Our rotor is balanced after its magnets are glued and bandaged, and there must be something at both ends that can be drilled for it.

The shaft seat is 22 mm in diameter. Measured from the front end of the magnet core, a shaft shoulder of 27 mm diameter stands 4 mm ahead; the core is 56 mm long, and the seat runs on for 4.5 mm behind it. The magnets reach a radius of 23.5 mm. A glass bandage, 0.5 mm thick, goes over them and should find 2 mm of support beyond each end. The stator bore round it is 49 mm.

The part turns at 3000 rpm, warms by up to 80 K and must not divert the magnets' flux. Two go into each motor, so 6,000 a year.

Steel at the ends of the magnets would carry flux past the air gap, so the plate is aluminium, 6061-T6, turned from bar as a plain ring.

It is 4 mm thick, which fills the room between shoulder and core in front and stays on the seat behind. The outside is 47 mm, level with the tops of the magnets, so the bandage runs straight on over it. The chamfer beside the magnets carries nothing, though: a bandage that ends 2 mm beyond them finds only 1.5 mm of support, 0.5 mm too little. So the bandage's designer is asked to wind it 2.5 mm onto each plate, which gives it the full 2 mm and makes it 61 mm long.

The bore is 21.96 mm, 0.04 mm tight on the shaft. Aluminium outgrows steel by about 0.02 mm over 80 K on this diameter, so about half the grip remains when hot.

For balancing, a 6 mm hole drilled with a 118° point, 3 mm deep at its tip and at a radius of 18 mm, takes away 0.14 g. It leaves 1 mm of plate in front of the core and 2.5 mm under the bandage, and passes the shaft shoulder by 1.5 mm; where more must go, drill more holes, not deeper ones. All edges have a 0.5 mm chamfer, and both faces are alike, so the plate can't be fitted the wrong way round. The model is the plain ring, as the balancing holes are drilled in the bandaged rotor, where each one needs them.

CAD program (CadQuery, mm):

```python
"""Balance plate."""

import cadquery as cq

LEAD_IN = 0.5
CORE_D = 41
CORE_BORE = 22
MAGNET_T = 3
BALANCE_T, SHRINK = 4, 0.04
MAGNET_R = CORE_D / 2 + MAGNET_T

bore = CORE_BORE - SHRINK
outside = 2 * MAGNET_R
length = BALANCE_T
edge = LEAD_IN

# the balancing holes are drilled later, in the bandaged rotor
result = (
    cq.Workplane("XY")
    .circle(outside / 2)
    .circle(bore / 2)
    .extrude(length)
    .faces("<Z or >Z")
    .edges()
    .chamfer(edge)
)
```
